Four of these carry a shielded magnet of 68 kg above the base plate of its cabinet. Each stands under one corner, and we build 150 cabinets a year, so 600 pieces.

Measure from the axis of the rubber mount, at the base plate's top. The mount sits 220 mm up; it is 30 mm across and has an M8 stud 16 mm long. Beside it, 30 mm nearer the magnet's axis, stands a stop that catches the magnet in a jolt. It is 22 mm across, and its M8 screw reaches 15.4 mm below the 220 mm level. The base plate has two countersunk M8 holes on the same two axes, whose screws reach 15 mm above it.

The worst case is a 3 g transport jolt in any horizontal direction: 0.5 kN on each piece, 26 mm above its top. The magnet must hardly move with it.

The two M8 axes lie 30 mm apart, so a flat bar of 60 by 30 mm covers both, with 15 mm of metal from each axis to the nearest edge. I saw it from 6061-T6 bar and mill both ends square to 220 mm. No other shaping is needed.

The jolt bends the foot with 0.5 kN × 246 mm = 123 N m. Across the thin side that is only 14 MPa, so stiffness and the screws decide. The top moves by about 0.2 mm. Tipping over an edge 15 mm from the screws pulls each of the two with about 4 kN, which M8 carries.

Both ends get the same two threads, 18 mm deep: enough for the 16 mm stud and for the screws. The piece therefore has no wrong way up.

CAD program (CadQuery, mm):

```python
"""Pillar. It carries a mount and a snubber, and its ends are milled square. A quarter of a 3 g jolt bends it by 0.2, and pulls its two screws with 4 kN each."""

import math
import cadquery as cq

PITCH = {2.5: 0.45, 3: 0.5, 4: 0.7, 5: 0.8, 6: 1, 8: 1.25}
TAP_DRILL = {2.5: 2.05, 3: 2.5, 4: 3.3, 5: 4.2, 6: 5, 8: 6.8}
DRILL_POINT = 118
PILLAR_SIZE = (60, 30)
PILLAR_H = 220
SNUBBER_AT = -30


def tap_blind(size, depth):
    """A tapped blind hole as a solid, from its mouth at the origin up along Z."""
    r = TAP_DRILL[size] / 2
    drilled = round(depth + 3 * PITCH[size], 1)
    tip = drilled + r / math.tan(math.radians(DRILL_POINT / 2))
    return (
        cq.Workplane("XZ")
        .polyline([(0, 0), (size / 2, 0), (size / 2, depth), (r, depth), (r, drilled), (0, tip)])
        .close()
        .revolve(360, (0, 0), (0, 1))
    )


pillar = (
    cq.Workplane("XY")
    .center(SNUBBER_AT / 2, 0)
    .rect(*PILLAR_SIZE)
    .extrude(PILLAR_H)
)

bottom_hole = tap_blind(8, 18)
top_hole = bottom_hole.mirror("XY").translate((0, 0, PILLAR_H))
for x in (0, SNUBBER_AT):
    pillar = pillar.cut(bottom_hole.translate((x, 0, 0))).cut(top_hole.translate((x, 0, 0)))

result = pillar
```
